Inside an oil-filled thruster a rolling diaphragm parts the oil from the sea. Your part holds its rim against the housing's cap and stops the piston when the oil runs low. Twenty a year.

Datum: the cap's inner end face. The chamber in it is 18 mm in bore. The diaphragm's rim is 20.4 mm across and 1 mm thick, and wants about 20% squeeze. On a 12.4 mm radius the cap has three M2 threads at 0, 120 and 240°, two 2.5 mm oil holes at ±35° and a 3 mm hole for the motor's leads at 180°; all three of those holes must stay open. The piston, 15.8 mm across with the diaphragm over it, carries a 9 mm washer under a 5.7 mm screw head. The washer must stop 3.6 mm beyond the datum, under a spring's 4.4 N. The tube round it is 31 mm in bore, and the motor begins at 6.5 mm.

The job is a round ring with a hat, so it is turned from 6061-T6 bar and then drilled in a jig.

The squeeze must not depend on how hard someone turns an M2 screw. A recess 0.8 mm deep takes the 1 mm rim, and the ring outside it lands metal to metal on the cap. That fixes the squeeze at 20%.

The flange is 30 mm across, which leaves 0.5 mm all round in the tube, and 2.5 mm thick. The hat above it is 20 mm across, so the M2 heads, 3.8 mm wide on their 12.4 mm radius, clear it by 0.5 mm. Its roof is 1 mm thick with a 7 mm hole: the piston's screw head passes through and the 9 mm washer stops. The whole piece ends 4.6 mm from the cap, short of the motor. The holes for oil and leads go straight through, and the leads' hole is countersunk so that no edge cuts them.

The model, in build123d:

```python
"""Diaphragm clamp. Squeezes the diaphragm's flange on the cap.

Heights count from the cap's outer end: its inner end face, the datum, lies at z = CAP_L, and the motor beyond it.
"""

import math
from collections import namedtuple
from build123d import *

CLEAR = {2: 2.4, 3: 3.4, 4: 4.5, 5: 5.5, 6: 6.6, 8: 9}
BREAK = 0.4  # edge break
CAP_L = 27.5
VENT_D = 7
DIAPHRAGM_FLANGE = (10.2, 1)
SQUEEZE = 0.2
CLAMP_R, CLAMP_T, CLAMP_HAT, CLAMP_BORE_R, STOP_Z = 15, 2.5, (10, 1), 8.5, 31.1  # the ring that clamps the diaphragm also stops the piston
CAP_HOLE_R = 12.4  # the oil holes, the leads' hole and the ring's screws lie on one circle
CORES_D = 3
FILL_ANGLES = (35, -35)
THREE = (0, 120, 240)


def polar(r, angle):
    return r * math.cos(math.radians(angle)), r * math.sin(math.radians(angle))


def seat(at, out):
    """Where a screw's head bears: its shank runs against out."""
    return Location(Plane(origin=at, z_dir=out))


def axial(z, points, way=1):
    return [seat((x, y, z), (0, 0, way)) for x, y in points]


def eased(r, z0, z1, edge=BREAK):
    """A plain cylinder's wall with both edges broken; a negative edge for a bore."""
    return [(r - edge, z0), (r, z0 + abs(edge)), (r, z1 - abs(edge)), (r - edge, z1)]


def section(outer, inner=None):
    """The half section between two profiles that both run along +z."""
    inner = inner or [(0, outer[0][1]), (0, outer[-1][1])]
    with BuildSketch(Plane.XZ) as half:
        with BuildLine():
            for points in (outer, inner, [outer[0], inner[0]], [outer[-1][:2], inner[-1][:2]]):
                for a, b in zip(points, points[1:]):
                    if len(b) > 2:
                        RadiusArc(a[:2], b[:2], b[2])
                    elif math.dist(a[:2], b) > 1e-6:
                        Line(a[:2], b)
        make_face()
    return half.sketch


Holes = namedtuple("Holes", "seats d depth tap thread sink ream blind", defaults=(0, 0, 0, False, False))


def plain(seats, d, depth, **more):
    return Holes(seats, d, depth, **more)


def clearance(seats, m, depth):
    return Holes(seats, CLEAR[m], depth)


def drill(*sets, above=0.2):
    """Cuts sets of holes from the part that is being built. A blind one ends in the drill's point."""
    for h in sets:
        r, top = h.d / 2, max(h.d, h.tap, h.sink) / 2
        wall = [(0, -h.depth - 0.6 * r)] * h.blind + [(r, -h.depth)] * (h.blind or not h.tap)
        wall += [(r, -h.thread)] * (h.blind and h.tap > 0) + [(top, -h.thread)] * (h.tap > 0)
        wall += [(r, r - top), (top, 0)] * (h.sink > 0) + [(top, above)]
        with BuildPart(mode=Mode.PRIVATE) as cutter:
            revolve(section(wall), Axis.Z)
        with Locations(*h.seats):
            add(cutter.part, mode=Mode.SUBTRACT)


FILL_POINTS, CORES_POINTS, CLAMP_POINTS = ([polar(CAP_HOLE_R, a) for a in angles] for angles in (FILL_ANGLES, (180,), THREE))
CLAMP_SEAT_R, CLAMP_SEAT_Z, CLAMP_TOP = DIAPHRAGM_FLANGE[0] + 0.1, CAP_L + (1 - SQUEEZE) * DIAPHRAGM_FLANGE[1], STOP_Z + CLAMP_HAT[1]
CLAMP_OUTER = [*eased(CLAMP_R, CAP_L, CAP_L + CLAMP_T, 0.3), (CLAMP_HAT[0], CAP_L + CLAMP_T), (CLAMP_HAT[0], CLAMP_TOP - BREAK), (CLAMP_HAT[0] - BREAK, CLAMP_TOP)]
CLAMP_INNER = [(CLAMP_SEAT_R, CAP_L), (CLAMP_SEAT_R, CLAMP_SEAT_Z), (CLAMP_BORE_R, CLAMP_SEAT_Z), (CLAMP_BORE_R, STOP_Z), (VENT_D / 2, STOP_Z), (VENT_D / 2, CLAMP_TOP)]
CLAMP_SCREW_SEATS = axial(CAP_L + CLAMP_T, CLAMP_POINTS)
CLAMP_HOLES = [clearance(CLAMP_SCREW_SEATS, 2, CLAMP_T), plain(axial(CAP_L + CLAMP_T, FILL_POINTS), 2.5, CLAMP_T), plain(axial(CAP_L + CLAMP_T, CORES_POINTS), CORES_D, CLAMP_T, sink=CORES_D + 0.6)]

with BuildPart() as clamp:
    revolve(section(CLAMP_OUTER, CLAMP_INNER), Axis.Z)
    drill(*CLAMP_HOLES)

result = clamp.part
```
